- Carries a laser scanner inside the front of a robot base, level and at the right height for its slot.
- Datum: the floor plate's top face, under the scanner's axis.
- Four M4 studs stand in the plate at ±42 across and ±12 along.
- The scanner has a 56 mm square underside with four M3 threads, 34 across by 24 along. That underside belongs 48 mm above the datum.
- The scanner's 48 mm collar passes a 52 mm hole in a sheet above, so its position must be adjustable by a millimetre or so.
- A cable passes 36 mm to one side, 26 mm up. Another bracket stands 26 mm ahead.
- Scanner: 155 g, its mirror turning ten times a second; jolts of 3 g.
- 400 a year, dry inside.

With 155 g at 3 g the load is under 5 N, so height and level decide the shape. A strip of 2 mm steel folded to a hat does both with four straight bends, and zinc plating protects it.

The top is 48 mm above the feet and 60 mm across, a little more than the scanner. Its legs stay within 30 mm of the axis, so the cable at 36 mm passes outside them and over the foot. The strip is 40 mm wide: that holds the screws at ±12 mm with 8 mm to the edge, and keeps 6 mm from the bracket ahead.

The scanner is screwed on from below through 3.4 mm holes, on the bench, while the hat's open underside is in reach. The feet have 5.2 mm holes on the M4 studs. That play of 0.6 mm each way takes up errors of studs and sheet, so that the collar clears its 52 mm hole.

The model, in build123d:

```python
"""Lidar bracket."""

from build123d import *

LENGTH = 480
SKIRT_Z = 95  # top face of the floor plate, above the ground; LIDAR_Z counts from there too
SHEET = 2  # brackets and guards
LIDAR_Z, LIDAR_BODY, LIDAR_SCREWS, LIDAR_FEET = 143, 56, (34, 24), (84, 24)
CUT = Mode.SUBTRACT
FLOAT = {3: 4, 4: 5.2, 5: 6.2, 6: 7}  # screw holes that take up the tolerance of bends and welds


def grid(pitches, y=0):
    """The four corners of a hole pattern."""
    return [(s * pitches[0] / 2, y + t * pitches[1] / 2) for s in (1, -1) for t in (-1, 1)]


def drill(d, spots, plane=Plane.XY):
    """Through holes, square to a plane."""
    with Locations(*[plane.location * Pos(*spot) for spot in spots]):
        Cylinder(d / 2, 2 * LENGTH, mode=CUT)


def folded(points, t, plane=Plane.XY, r=None):
    """Section of a folded sheet. The points follow one face, the metal lies to their left, r is the inside radius."""
    near = [Vector(p) for p in points]
    ways = [(b - a).normalized() for a, b in zip(near, near[1:])]
    pairs = list(zip(ways[:1] + ways, ways + ways[-1:]))
    far = [p + Vector(-(a + b).Y, (a + b).X) * (t / (1 + a.dot(b))) for p, (a, b) in zip(near, pairs)]
    with BuildSketch(plane) as section:
        Polygon(*near, *far[::-1], align=None)
        for p, q, (a, b) in list(zip(near, far, pairs))[1:-1]:
            outer, inner = (p, q) if a.cross(b).Z > 0 else (q, p)
            fillet(section.vertices().sort_by_distance(inner)[0], r or t)
            fillet(section.vertices().sort_by_distance(outer)[0], (r or t) + t)
    return section.sketch


def hat(length, span, height, t, plane):
    """Hat section with its feet on the sketch's x axis; span and height are outside sizes."""
    a, b = length / 2, span / 2 - t
    return folded([(-a, 0), (-b, 0), (-b, height - t), (b, height - t), (b, 0), (a, 0)], t, plane)


with BuildPart() as bracket:
    extrude(hat(LIDAR_FEET[0] + 16, LIDAR_BODY + 4, LIDAR_Z - SKIRT_Z, SHEET, Plane.XZ), 20, both=True)
    drill(FLOAT[4], grid(LIDAR_FEET))
    drill(3.4, grid(LIDAR_SCREWS))

result = bracket.part
```
